A column's two side covers are 1.5 mm sheet, 2.2 m tall. This part fastens a cover to the steel plate at its foot and to the one at its head. One design must fit all four places; 480 a year.

Datum: the corner where the plate's face meets the cover's inner face, level with the middle one of the cover's three screws.
- Three M4 cover screws come from outside, 59 mm from the plate, at the middle and 137 mm to each side.
- The plate has M4 threads 19 mm from the cover, 110 mm to each side.
- At the foot, another plate's edge stands 31.5 mm from the cover.
- A cable clip needs an M4 thread 40 mm from the plate, 138 mm to one side.
- Load: a 12 kg cover, and a 100 N push on its handle.
- Dry indoor air with powder.

No loose nut can be held behind a closed cover, so the part itself carries the threads. That sets the thickness: 4 mm of S235 gives M4 nearly six turns, where the cover's own gauge would give two.

It is laser cut, bent once and tapped. The leg is 75 mm high, which leaves 16 mm beyond the cover screws. The foot is 30 mm wide and stays 1.5 mm clear of the neighbouring plate. Its two holes are 4.5 mm, so the angle can shift a little before the screws are tightened.

The piece is 300 mm long and symmetrical about its middle. The clip's thread is therefore at both ends, though a place uses at most one. In return the same piece fits left and right, and upside down at the head.

CAD program (OpenSCAD, mm):

```openscad
// Casing angle.

$fn = 96;

CLEAR_4 = 4.5;
BASE_TOP = 270;
DECK_T = 4;
DECK_TOP = BASE_TOP + DECK_T;
ROW_LOW = 333;
ROW_STEP = 137;
RIB_L = 300;
ANGLE_H = 75;
ANGLE_FOOT = 30;
ANGLE_T = 4;
ANGLE_SCREW_INSET = 19;
ANGLE_SCREW_PITCH = 220;
CLIP_SCREW_Y = 138;
CLIP_SCREW_Z = 40;
SIDES = [-1, 1];
eps = 0.01;

function arc(c, r, from, to, n = $fn / 4) =
    [for (i = [0 : n]) let (a = from + (to - from) * i / n) c + r * [cos(a), sin(a)]];

// Section of a sheet with a square bend of inner radius r.
module bent(foot, h, t, r) {
    centre = [-(r + t), r + t];
    polygon(concat(
        [[-foot, 0]],
        arc(centre, r + t, -90, 0),
        [[0, h], [-t, h]],
        arc(centre, r, 0, -90),
        [[-foot, t]]
    ));
}

// Hole through the upright wall.
module wall_hole(d, y, z) {
    translate([-ANGLE_T - eps, y, z])
        rotate([0, 90, 0])
            cylinder(d = d, h = ANGLE_T + 2 * eps);
}

// Hole through the foot.
module foot_hole(d, x, y) {
    translate([x, y, -eps])
        cylinder(d = d, h = ANGLE_T + 2 * eps);
}

difference() {
    rotate([90, 0, 0])
        linear_extrude(height = RIB_L, center = true)
            bent(ANGLE_FOOT, ANGLE_H, ANGLE_T, ANGLE_T);

    for (k = [-1 : 1])
        wall_hole(4, k * ROW_STEP, ROW_LOW - DECK_TOP);
    for (s = SIDES) {
        wall_hole(4, s * CLIP_SCREW_Y, CLIP_SCREW_Z);
        foot_hole(CLEAR_4, -ANGLE_SCREW_INSET, s * ANGLE_SCREW_PITCH / 2);
    }
}
```
